This is the backbone of a robot's brush deck: it covers two rollers, holds the debris bin and wets the front roller. Datum: front roller's axis, floor, mid-length.

- Rollers: 62 mm, axes 31 mm high, the second 65 mm behind.
- End plates 336 mm apart, each on three M5 screws: 25 mm ahead, 79 high; 19 behind, 77.5 high; 94 behind, 60 high.
- Bin: slides in endways, 35.5 to 89.5 mm ahead, 26 to 97.5 mm high. Its lower front edge has an 8 × 8 mm step; it must fit one way only. It drains downward through six holes, 50 mm apart from −140 mm, 62.5 mm ahead. Debris enters from the rollers.
- Lift bracket: on a flat top 75.5 mm high, 58 mm behind; M4 screws at −41, −16, 6 and 31 mm. Spring post: M3, at −140 mm, 35 mm behind.
- Water: 200 mL/min through an M5 elbow at +89 mm, spread evenly.
- Wet; 2,000 a year.

Everything but the holes is the same along the length, so one 6063 extrusion with 2.5 mm walls does it all, sawn to 336 mm and powder-coated.

The section is a channel for the bin, joined to a roof 73 mm above the floor, 11 mm over the rollers. Between them the wall is open from 31 to 73 mm, where debris flies in. A small rib in the channel's lower front corner enters the bin's step, so a reversed bin won't go in. Six 8 mm holes in the floor pass the bin's drips.

Three 4.2 mm ports run the whole length and are tapped M5 at both ends for the end plates. The front one is also the water gallery; the end plates' screws shut its ends, and go in with thread-locker to seal them. Eight 1 mm holes, 42 mm apart, lead down from it onto the front roller's forward flank. They total 6.3 mm² against the gallery's 13.9 mm², so the holes resist the water more than the gallery does, and share it fairly evenly.

The model, in CadQuery:

```python
"""Roller hood. Ahead is -y, and z is the height above the floor; the brief's datum, the front roller's axis at mid-length, lies at x = -20, y = -35."""

import math
import cadquery as cq

HOOD_X, HOOD_WALL, HOOD_UNDER = (-188, 148), 2.5, 73
HOOD_TOP = HOOD_UNDER + HOOD_WALL
HOOD_LINE = [(-70, 31), (-70, 26), (-125.5, 26), (-125.5, 98), (-69, 98), (-69, HOOD_UNDER), (39, HOOD_UNDER), (65, 47), (65, 16)]  # inside
GALLERY, GALLERY_SIZE = (-60, 79), 11  # water runs along this screw port, and falls on the front roller where that turns down to the floor
HOOD_PORTS = [GALLERY, (-16, 77.5), (59, 60)]
NOZZLES, NOZZLE_D, FEED_X = [(-172 + 42 * k, GALLERY[0]) for k in range(8)], 1, 69
BIN_Y = (-124.5, -70.5)
BIN_Z = (26, 85)
BIN_KEY = ((-119, 28.5), (2.5, 7))
BIN_DRAINS = [(-160 + 50 * k, sum(BIN_Y) / 2) for k in range(6)]
LIFT_X = -25
HANGER_Y = 23
HANGER_SCREWS = [(LIFT_X + x, HANGER_Y) for x in (-36, 36)]
CLEVIS_PITCH = 22
DECK_SPRING_AT = (-160, 0)
CLEAR = {3: 3.4, 4: 4.5, 5: 5.5, 6: 6.6}
DECK_CLEVIS = [(LIFT_X + x, HANGER_Y) for x in (-CLEVIS_PITCH / 2, CLEVIS_PITCH / 2)]
PORT_BORE, PORT_THREAD, FEED_THREAD, HOOD_DRAIN_D = 4.2, 14, 7.2, 8
LENGTH = HOOD_X[1] - HOOD_X[0]


def top_view(z):
    """Sketch in x and y; extrudes up."""
    return cq.Workplane("XY", origin=(0, 0, z))


def side_view(x):
    """Sketch in y and z; extrudes toward +x."""
    return cq.Workplane("YZ", origin=(x, 0, 0))


def corners(points):
    """Picks the lengthwise edges that run through the points of the section."""
    return lambda e: any(math.hypot(e.Center().y - y, e.Center().z - z) < 0.01 for y, z in points)


def holes(z, points, d, reach=4):
    """Tools for through holes, reach to each side of the height z."""
    return top_view(z).pushPoints(points).circle(d / 2).extrude(reach, both=True)


# Wall of even thickness; the inner radius of each bend is one thickness
m = math.tan(math.radians(22.5))  # mitre of the 45 degree bends
shifts = [(1, 0), (1, -1), (-1, -1), (-1, 1), (1, 1), (1, 1), (m, 1), (1, m), (1, 0)]
outside = [(y + HOOD_WALL * a, z + HOOD_WALL * b) for (y, z), (a, b) in zip(HOOD_LINE, shifts)]
inner_bends = HOOD_LINE[1:5] + [outside[5]] + HOOD_LINE[6:8]
outer_bends = outside[1:5] + [HOOD_LINE[5]] + outside[6:8]
wall = side_view(HOOD_X[0]).polyline(HOOD_LINE + outside[::-1]).close().extrude(LENGTH)
wall = wall.edges("|X").filter(corners(inner_bends)).fillet(HOOD_WALL)
wall = wall.edges("|X").filter(corners(outer_bends)).fillet(2 * HOOD_WALL)

# The elbow seals on the gallery's flat
y0, z0 = HOOD_LINE[5][0] + 1, HOOD_TOP - 1
y1, z1 = GALLERY[0] + GALLERY_SIZE / 2, GALLERY[1] + GALLERY_SIZE / 2
gallery = (
    side_view(HOOD_X[0])
    .moveTo((y0 + y1) / 2, (z0 + z1) / 2)
    .rect(y1 - y0, z1 - z0)
    .extrude(LENGTH)
    .edges("|X")
    .fillet(1.4)
)

key = side_view(HOOD_X[0]).moveTo(*BIN_KEY[0]).rect(*BIN_KEY[1]).extrude(LENGTH).edges("|X and >Z").fillet(1)

hood = wall.union(gallery).union(key)
for at, size in zip(HOOD_PORTS[1:], (9.5, 10)):
    hood = hood.union(side_view(HOOD_X[0]).moveTo(*at).circle(size / 2).extrude(LENGTH))

# Screw ports, threaded at both ends
hood = hood.cut(side_view(HOOD_X[0]).pushPoints(HOOD_PORTS).circle(PORT_BORE / 2).extrude(LENGTH))
for x, way in zip(HOOD_X, (1, -1)):
    hood = hood.cut(side_view(x).pushPoints(HOOD_PORTS).circle(5 / 2).extrude(way * PORT_THREAD))

# Nozzles and feed of the gallery
hood = hood.cut(
    top_view(HOOD_UNDER - 2).pushPoints(NOZZLES).circle(NOZZLE_D / 2).extrude(GALLERY[1] - HOOD_UNDER + 2)
)
for d, depth in ((5, FEED_THREAD), (PORT_BORE, FEED_THREAD + 1.2)):
    hood = hood.cut(top_view(z1).moveTo(FEED_X, GALLERY[0]).circle(d / 2).extrude(-depth))

hood = hood.cut(holes(HOOD_TOP, HANGER_SCREWS + DECK_CLEVIS, CLEAR[4]))
hood = hood.cut(holes(HOOD_TOP, [DECK_SPRING_AT], CLEAR[3]))
hood = hood.cut(holes(BIN_Z[0], BIN_DRAINS, HOOD_DRAIN_D))

result = hood
```
